- Closes the underside of a small servo over its circuit board, and keeps pulls on the lead away from the solder.
- Datum: middle of the underside, z up.
- Middle case, 22.5 × 12.1 mm, sits on it at z 5.2. Its tongues reach 0.5 mm lower, 9 mm long, between y ±5.05 and ±5.55.
- Board: 19.6 × 9.4 mm, corners cut by 1.7, z 2.1 to 2.9; chips and solder below it need 1 mm.
- Motor: 10 mm round, 8 over its x flats, axis x 6.05, down to z 3.2.
- Four 1.2 mm screws at (±9.75, ±4.55), driven from below. Heads of 1.8 × 0.7 mm bear at z 0.8 and must not stand out.
- Lead: three 1.2 mm wires side by side, leaving at the −x end under the middle case.
- The whole must pass a 23 × 12.5 mm opening.
- 200,000 a year; dry, dusty.

Outside, 22.6 × 12.2 mm at the rim leaves at least 0.15 mm a side in the opening. It narrows downward by 0.5 degrees, so the moulding leaves its cavity. Polycarbonate stands the screw heads' clamping and the knocks on an exposed base.

A 1.0 mm floor leaves 1.1 mm under the board for chips. Round the screws the material stays up to z 1.8 as four ledges, 0.3 mm below the board's corners. The sides are 1.1 mm thick and hollowed further round the motor. Heads sink into 2.0 mm bores, 0.8 mm deep, so they end 0.1 mm inside the base.

The lead lies in a notch 3.7 mm wide and 1.2 mm deep. A ridge across it, 0.25 mm high, presses the wires against the middle case and squeezes them by a fifth. The pull that this holds is to be tested. Rebates with 0.05 mm of play take the tongues.

CAD program (build123d, mm):

```python
"""Bottom cover."""

import math
from build123d import *

CASE_L, CASE_W = 22.6, 12.2  # the covers, at their parting lines
CORNER_R = 0.5
EDGE_R = 0.25
INSIDE_R = 0.3
WALL, SIDE_WALL, DRAFT = 1.0, 1.1, 0.5  # the floor, and the middle case's deck over the motor; the sides of the case
LOWER_SEAM = 5.2
UPPER_SEAM = 16.0
DECK = UPPER_SEAM - WALL  # its underside
TONGUE_L, TONGUE_W, TONGUE_H, TONGUE_Y, TONGUE_PLAY = 9.0, 0.5, 0.5, 5.55, 0.05  # locate the covers
SCREW_X, SCREW_Y = 9.75, 4.55
SCREW_D = 1.2
HEAD_SEAT = 0.8
HEAD_BORE = 2.0
CLEAR_D = 1.3
LEDGE_R = 1.8
MODULE = 0.3
MOTOR_PINION = 7
WHEEL_1 = 29
PINION_3 = 8
OUTPUT_WHEEL = 31
OUTPUT_X = -5.2
PIN_X = OUTPUT_X + MODULE * (OUTPUT_WHEEL + PINION_3) / 2
MOTOR_X = PIN_X + MODULE * (WHEEL_1 + MOTOR_PINION) / 2
MOTOR_D, MOTOR_FLATS, MOTOR_L, MOTOR_PLAY = 10.0, 8.0, 11.8, 0.05
STAND_OFF = 0.3
BOARD_T = 0.8
BOARD_PLAY = 0.3
BOARD_TOP = DECK - MOTOR_L - STAND_OFF
BOARD_Z = BOARD_TOP - BOARD_T
WIRE_D, NOTCH_W = 1.2, 3.7
GRIP_W, GRIP_H = 0.6, 0.25  # a ridge in the notch squeezes the lead by a fifth
UP = (Align.CENTER, Align.CENTER, Align.MIN)
DOWN = (Align.CENTER, Align.CENTER, Align.MAX)
SCREW_PLACES = [(sx * SCREW_X, sy * SCREW_Y) for sx in (-1, 1) for sy in (-1, 1)]


def lean(height):
    """What the draft takes off a face over that height."""
    return height * math.tan(math.radians(DRAFT))


def drafted(outline, height):
    """A prism on a level outline, which narrows away from it by the draft."""
    with BuildPart() as prism:
        extrude(outline, height, dir=(0, 0, 1))
        draft(prism.faces().filter_by(Plane.XY, reverse=True), Plane(outline.bounding_box().center(), z_dir=(0, 0, height)), DRAFT)
    return prism.part


def room_outline(z, inset, column_r):
    """The inside of the case at height z, with a column round each screw."""
    with BuildSketch(Plane.XY.offset(z)) as room:
        Rectangle(CASE_L - 2 * inset, CASE_W - 2 * inset)
        with GridLocations(2 * (SCREW_X + column_r), 2 * (SCREW_Y + column_r), 2, 2):
            Rectangle(4 * column_r, 4 * column_r, mode=Mode.SUBTRACT)
        fillet([v for v in room.vertices() if abs(v.X) < SCREW_X - column_r + 0.01 and abs(v.Y) < SCREW_Y - column_r + 0.01], column_r)
        fillet([v for v in room.vertices() if abs(v.X) > CASE_L / 2 - inset - 0.01 or abs(v.Y) > CASE_W / 2 - inset - 0.01], INSIDE_R)
    return room.sketch


def motor_outline(z, play):
    """The motor's pocket, with a slot from its axis out to each of the two screws beside it."""
    with BuildSketch(Plane.XY.offset(z)) as pocket:
        with Locations((MOTOR_X, 0)):
            Circle(MOTOR_D / 2 + play)
            Rectangle(MOTOR_FLATS + 2 * play, 2 * MOTOR_D, mode=Mode.INTERSECT)
        for y in (-SCREW_Y, SCREW_Y):
            SlotCenterPoint(((MOTOR_X + SCREW_X) / 2, y / 2), (SCREW_X, y), SCREW_D)
    return pocket.sketch


def tongue_outline(z, play=0.0):
    """The tongues along both sides; with play, the rebates that take them."""
    with BuildSketch(Plane.XY.offset(z)) as tongues:
        Rectangle(TONGUE_L + 2 * play, 2 * (TONGUE_Y + play))
        if not play:
            Rectangle(TONGUE_L, 2 * (TONGUE_Y - TONGUE_W), mode=Mode.SUBTRACT)
    return tongues.sketch


def bottom_cover_skin():
    with BuildPart() as skin:
        with BuildSketch(Plane.XY.offset(LOWER_SEAM)):
            RectangleRounded(CASE_L, CASE_W, CORNER_R)
        extrude(amount=-LOWER_SEAM, taper=DRAFT)
        fillet(skin.edges().group_by(Axis.Z)[0], EDGE_R)
        with Locations(*SCREW_PLACES):
            Cylinder(HEAD_BORE / 2, HEAD_SEAT, align=UP, mode=Mode.SUBTRACT)
    return skin.part


with BuildPart() as cover:
    add(bottom_cover_skin())
    # Room for the board, whose corners lie over four ledges
    ledge = BOARD_Z - BOARD_PLAY
    with BuildSketch(Plane.XY.offset(LOWER_SEAM)):
        RectangleRounded(CASE_L - 2 * SIDE_WALL, CASE_W - 2 * SIDE_WALL, CORNER_R)
    extrude(amount=ledge - LOWER_SEAM, taper=DRAFT, mode=Mode.SUBTRACT)
    add(drafted(motor_outline(LOWER_SEAM, 2 * MOTOR_PLAY), ledge - LOWER_SEAM), mode=Mode.SUBTRACT)
    add(drafted(room_outline(ledge, SIDE_WALL + lean(LOWER_SEAM - ledge), LEDGE_R), WALL - ledge), mode=Mode.SUBTRACT)
    extrude(tongue_outline(LOWER_SEAM, TONGUE_PLAY), -TONGUE_H - TONGUE_PLAY, mode=Mode.SUBTRACT)
    # The lead's notch; its ridge presses the lead against the middle case
    with Locations((-CASE_L / 2, 0, LOWER_SEAM)):
        Box(3 * WALL, NOTCH_W, WIRE_D, align=DOWN, mode=Mode.SUBTRACT)
    with BuildSketch(Plane.XZ):
        with Locations(((SIDE_WALL - CASE_L) / 2, LOWER_SEAM - WIRE_D)):
            Trapezoid(GRIP_W, GRIP_H, 60, align=(Align.CENTER, Align.MIN))
    extrude(amount=NOTCH_W / 2, both=True)
    with Locations(*SCREW_PLACES):
        Cone(CLEAR_D / 2, CLEAR_D / 2 + lean(LOWER_SEAM), LOWER_SEAM, align=UP, mode=Mode.SUBTRACT)

result = cover.part
```
